Lower half of a reusable lab box for 96 pipette tips. Datum: centre of the underside, front at −y, in mm.
- Carries a skirted deck, 116.2×79.2×6.8, with its foot at z=58; below that it keeps within 108×72. It clicks in and pulls out by hand, one way round only: its rear skirt has a notch at x=4.5, 1.9 wide and 4 high.
- Tips hang from the deck at 9 mm pitch, points at z=4.5; keep 2 clear.
- The lid's rim is 119.6×82.6 inside, at z=62.5; the lid rests at z=66. Its hinge forks (bore 3.25, 1.5 thick, 2.1 apart) straddle x=±47.5; axis y=44.7, z=58. Stop it at 105° on its rear wall, y=42.5 when shut.
- The lid's catch window: front centre, 8 wide, z=59.4 to 62.5, inner face y=−41.4.
- Feet locate inside 116.6×79.6 corner rims.
- 300 N down on one tip row; 121 °C steam; 500,000 a year.

Steam and half a million a year point to injection-moulded PP, with walls of about 1.2 mm and 1.5° of draft on the tub.

The deck's load needs a ledge at 58 mm and a path to the bench. Each wall gets a panel recessed by 2.5 mm. Its top is the ledge, and the corners stay as hollow columns. The panels run out at the bottom, so the cavity draws off. The floor's upper face is at 2 mm, 2.5 below the points.

Eight pips reach 0.5 mm over the deck's edge. Their 40° undersides let a pull release it, and ports in the ledge let the mould reach them. A key 3.5 mm high meets the notch and props up a reversed deck.

The 3 mm pegs lie on the parting plane at 58 mm, so they need no slide. The lugs run on behind them to stop the lid 8.5 mm from the axis. The front nose stands out 2 mm, with a ramp above it, and takes the tool's one slide.

The model, in FreeCAD:

```python
"""Base."""

from math import radians, tan
import FreeCAD as App
import Part
from FreeCAD import Vector

PITCH = 9
DRAFT, FINE_DRAFT, ROOT_R = 1.5, 0.6, 0.4
LEAN, FINE_LEAN = tan(radians(DRAFT)), tan(radians(FINE_DRAFT))
BASE_L, BASE_W, BASE_H, BASE_R, WALL = 119, 82, 66, 6.5, 1.2
SHOULDER = 58  # carries the deck; the tub is widest here
FOOT_H, PANEL_DEPTH, ARCH_R, EDGE_R = 0.8, 2.5, 7, 1
WELL_D, WELL_H = 8, 0.8  # keeps the gate's stub off the bench
ARCH_L, ARCH_W = 93, 56  # widths of the panels at the bench
STIFFENER_X, STIFFENER_Y = 4 * PITCH, 2 * PITCH
STIFFENER_ROOT, STIFFENER_TIP, STIFFENER_DEPTH = 1.6, 0.6, 1.2
RECESS_L, RECESS_H, RECESS_DEPTH = 17, 3.6, 0.3  # in the rim, over the nose
PIP_X, PIP_Y, PIP_L = 2.5 * PITCH, 2 * PITCH, 4  # they snap over the deck's edge
PIP_HOLD, PIP_PLAY, PIP_SLOPE, PIP_LAND = 0.5, 0.1, 40, 0.1  # the underside slopes, so that a pull on the tab frees the deck
PORT_DRAFT = 3  # the mould reaches under each pip through a port in the shoulder, which the deck's skirt covers
KEY_X = PITCH / 2
KEY_T = 0.9
KEY_H = 3.5
NOSE_L, NOSE_H, NOSE_OUT, NOSE_Z = 7, 3, 2, 59.4
NOSE_TIP_L, NOSE_TIP_H, NOSE_RISE = 5, 0.4, 1
RAMP_T, RAMP_RISE = 2, 0.5  # a rib on the nose leads the tongue over it
PIVOT_Y = 44.7
PIVOT_Z = SHOULDER
PEG_D = 3
PEG_L = 5.6
LUG_X, LUG_T, LUG_R, LUG_DROP = 47.5, 1.5, 2.5, 20
STOP_ARM, STOP_L = 8.5, 2  # where the lid lands, behind the pivot
FULL_OPEN = 105
LID_WALL = 1.2
LID_PLAY = 0.3
LID_LAP = 3.5
LID_W = BASE_W + 2 * (LID_PLAY + LID_WALL)
LID_Z = BASE_H - LID_LAP
DECK_PLAY = 0.2
DECK_H = 6.8
ORIGIN, X_DIR, Z_DIR = Vector(0, 0, 0), Vector(1, 0, 0), Vector(0, 0, 1)
WALLS = [(0, BASE_W / 2), (90, BASE_L / 2), (180, BASE_W / 2), (270, BASE_L / 2)]
PIP_PLACES = [
    App.Placement(ORIGIN, App.Rotation(Z_DIR, turn))
    * App.Placement(Vector(side * (PIP_Y if turn % 180 else PIP_X), half - WALL - DECK_PLAY, SHOULDER + DECK_H + PIP_PLAY), App.Rotation())
    for turn, half in WALLS
    for side in (-1, 1)
]


def rounded(length, width, radius, z=0, inset=0):
    """A rounded rectangle at height z."""
    r = radius - inset
    x, y = length / 2 - radius, width / 2 - radius
    arcs = [
        Part.makeCircle(r, Vector(cx, cy, z), Z_DIR, start, start + 90)
        for cx, cy, start in ((x, y, 0), (-x, y, 90), (-x, -y, 180), (x, -y, 270))
    ]
    edges = []
    for arc, following in zip(arcs, arcs[1:] + arcs[:1]):
        edges += [arc, Part.makeLine(arc.valueAt(arc.LastParameter), following.valueAt(following.FirstParameter))]
    return Part.Wire(edges)


def rounded_block(z, inset, height, lean):
    """The base's outline, drafted from height z; a negative height goes down."""
    ends = ((z, inset), (z + height, inset + abs(height) * lean))
    return Part.makeLoft([rounded(BASE_L, BASE_W, BASE_R, level, inward) for level, inward in ends], True, True)


def block(at, length, width, height, lean):
    """A drafted block, centred on a point of its first face; a negative height goes down."""
    wires = []
    for rise, inset in ((0, 0), (height, abs(height) * lean)):
        x, y = length / 2 - inset, width / 2 - inset
        corners = ((-x, -y), (x, -y), (x, y), (-x, y), (-x, -y))
        wires.append(Part.makePolygon([at + Vector(cx, cy, rise) for cx, cy in corners]))
    return Part.makeLoft(wires, True, True)


def prism(points, length):
    """A prism along x, centred on the YZ plane, from (y, z) points."""
    outline = [Vector(-length / 2, y, z) for y, z in points]
    return Part.Face(Part.makePolygon(outline + outline[:1])).extrude(Vector(length, 0, 0))


def blade(at, length, width, up, down):
    """A thin block that is drafted both ways from the parting."""
    return block(at, length, width, up, FINE_LEAN).fuse(block(at, length, width, -down, FINE_LEAN))


def tub(inset):
    """The base under its shoulder: four columns and four arched panels, so far inside its skin."""
    top = SHOULDER - WALL + inset
    part = rounded_block(SHOULDER, inset, -SHOULDER, LEAN)
    for turn, half in WALLS:
        width = ARCH_W if turn % 180 else ARCH_L
        low = width / 2 + inset
        high = low - top * LEAN
        outline = [Vector(x, -half, z) for x, z in ((-low, 0), (low, 0), (high, top), (-high, top), (-low, 0))]
        arch = Part.Face(Part.makePolygon(outline)).extrude(Vector(0, 3 * PANEL_DEPTH, 0))
        corners = [e for e in arch.Edges if e.CenterOfMass.z > top - 0.01 and abs(e.CenterOfMass.x) > high - 0.01]
        arch = arch.makeFillet(ARCH_R + inset, corners)
        part = part.cut(arch.rotated(ORIGIN, Z_DIR, turn))
        if not inset:
            to_front = App.Rotation(Z_DIR, -turn)
            rim = []
            for e in part.Edges:
                ends = [to_front.multVec(v.Point) for v in e.Vertexes]
                if e.CenterOfMass.z > FOOT_H and all(p.y < PANEL_DEPTH - half and abs(p.x) < width / 2 + 0.01 for p in ends):
                    rim.append(e)
            part = part.makeFillet(EDGE_R, rim)
    part = part.fuse(rounded_block(SHOULDER, PANEL_DEPTH + inset, FOOT_H - SHOULDER, LEAN)).removeSplitter()
    if inset:
        bottom = FOOT_H + inset
        part = part.cut(Part.makeBox(BASE_L, BASE_W, bottom + 1, Vector(-BASE_L / 2, -BASE_W / 2, -1)))
        part = part.makeFillet(ROOT_R, [e for e in part.Edges if e.CenterOfMass.z < bottom + 0.001])
    else:
        part = part.cut(rounded_block(0, PANEL_DEPTH + (SHOULDER - FOOT_H) * LEAN, FOOT_H, 0))
    return part


def dome(d, height):
    """A shallow cap that stands on z = 0."""
    ball = (d**2 / 4 + height**2) / (2 * height)
    sphere = Part.makeSphere(ball, Vector(0, 0, height - ball), Vector(0, 1, 0))
    return sphere.common(Part.makeBox(2 * d, 2 * d, 2 * height, Vector(-d, -d, 0)))


def make_lug():
    """The right-hand lug, with its peg and the stop for the open lid."""
    root, pivot = BASE_W / 2 - WALL / 2, Vector(PIVOT_Y, PIVOT_Z, 0)
    wall = LID_W / 2 + (LID_Z - PIVOT_Z) * LEAN - PIVOT_Y
    opening = App.Rotation(Z_DIR, -FULL_OPEN)
    far, near = (pivot + opening.multVec(Vector(wall - arm * LEAN, arm, 0)) for arm in (STOP_ARM, STOP_ARM - STOP_L))
    lug = prism(
        [
            (root, PIVOT_Z - LUG_DROP),
            (far.x, PIVOT_Z - LUG_R),
            (far.x, far.y),
            (near.x, near.y),
            (PIVOT_Y + LUG_R, near.y),
            (PIVOT_Y, PIVOT_Z + LUG_R),
            (root, PIVOT_Z + LUG_R),
        ],
        BASE_L,
    )
    corner = [e for e in lug.Edges if abs(e.CenterOfMass.y - far.x) < 0.01 and abs(e.CenterOfMass.z - PIVOT_Z + LUG_R) < 0.01]
    lug = lug.makeFillet(LUG_R, corner)
    lug = lug.common(blade(Vector(LUG_X, PIVOT_Y, PIVOT_Z), LUG_T, 30, LUG_DROP, LUG_DROP))
    peg = Part.makeCylinder(PEG_D / 2, PEG_L, Vector(LUG_X - PEG_L / 2, PIVOT_Y, PIVOT_Z), X_DIR)
    return lug.fuse(peg).removeSplitter()


def make_pip():
    """About the deck's top edge, with y into the wall."""
    root, rim, slope = 2 * DECK_PLAY, BASE_H - SHOULDER - DECK_H - PIP_PLAY, tan(radians(PIP_SLOPE))
    return prism([(root, -root * slope), (root, rim), (-PIP_HOLD, PIP_HOLD * slope + PIP_LAND), (-PIP_HOLD, PIP_HOLD * slope)], PIP_L)


def make_port():
    """The room under a pip, down through the shoulder."""
    gap, drop, slope = DECK_PLAY + DECK_H * FINE_LEAN, DECK_H + PIP_PLAY + WALL, tan(radians(PIP_SLOPE))
    port_lean = tan(radians(PORT_DRAFT))
    port = prism([(-PIP_HOLD, PIP_HOLD * slope), (-PIP_HOLD - drop * port_lean, -drop), (gap + drop * FINE_LEAN, -drop), (gap, -gap * slope)], 2 * PIP_L)
    return port.common(block(Vector(0, 0, PIP_HOLD), PIP_L, PIP_L, -PIP_HOLD - drop, -port_lean))


band, floor = BASE_H - SHOULDER, FOOT_H + WALL
base = tub(0).fuse(rounded_block(SHOULDER, 0, band, FINE_LEAN)).removeSplitter()
base = base.cut(rounded_block(SHOULDER, WALL, band, -FINE_LEAN))
base = base.cut(tub(WALL)).removeSplitter()

# the gate's well
well = dome(WELL_D, WELL_H)
base = base.fuse(well.translated(Vector(0, 0, floor))).removeSplitter()
base = base.cut(well.translated(Vector(0, 0, FOOT_H)))

# upright ribs inside the panels, between the rows of tips
ribs = []
for turn, half in WALLS:
    along = STIFFENER_Y if turn % 180 else STIFFENER_X
    for side in (-1, 1):
        at = Vector(side * along, PANEL_DEPTH + WALL - half, SHOULDER)
        outline = [
            at + Vector(-STIFFENER_ROOT / 2, -0.1, 0),
            at + Vector(STIFFENER_ROOT / 2, -0.1, 0),
            at + Vector(STIFFENER_TIP / 2, STIFFENER_DEPTH, 0),
            at + Vector(-STIFFENER_TIP / 2, STIFFENER_DEPTH, 0),
        ]
        length = SHOULDER - floor + WALL / 2
        rib = Part.Face(Part.makePolygon(outline + outline[:1])).extrude(Vector(0, length * LEAN, -length))
        ribs.append(rib.rotated(ORIGIN, Z_DIR, turn))
base = base.fuse(ribs).removeSplitter()

# pips and key for the deck
pip, port = make_pip(), make_port()
base = base.fuse([pip.transformed(place.toMatrix()) for place in PIP_PLACES]).removeSplitter()
base = base.cut([port.transformed(place.toMatrix()) for place in PIP_PLACES]).removeSplitter()
key = block(Vector(KEY_X, BASE_W / 2 - 1.5 * WALL, SHOULDER), KEY_T, 2 * WALL, KEY_H, FINE_LEAN)
base = base.fuse(key).removeSplitter()

# the recess in the front of the rim
base = base.cut(block(Vector(0, -BASE_W / 2, BASE_H - RECESS_H), RECESS_L, 2 * RECESS_DEPTH, RECESS_H, -FINE_LEAN))

# the catch's nose: a ramp above, a steep face below
sections = []
for out, length, high, z in ((-0.1, NOSE_L, NOSE_H, NOSE_Z), (NOSE_OUT, NOSE_TIP_L, NOSE_TIP_H, NOSE_Z + NOSE_RISE)):
    section = rounded(length, high, 0.4 * high).rotated(ORIGIN, X_DIR, 90)
    sections.append(section.translated(Vector(0, -BASE_W / 2 - out, z + high / 2)))
base = base.fuse(Part.makeLoft(sections, True)).removeSplitter()
wall, crest = RECESS_DEPTH - BASE_W / 2 + 0.1, NOSE_Z + NOSE_RISE + NOSE_TIP_H
ramp = prism([(-BASE_W / 2 - NOSE_OUT, crest), (wall, crest), (wall, NOSE_Z + NOSE_H + RAMP_RISE)], RAMP_T)
base = base.fuse(ramp).removeSplitter()

lug = make_lug()
base = base.fuse([lug, lug.mirror(ORIGIN, X_DIR)]).removeSplitter()

result = base
Part.show(result)
```
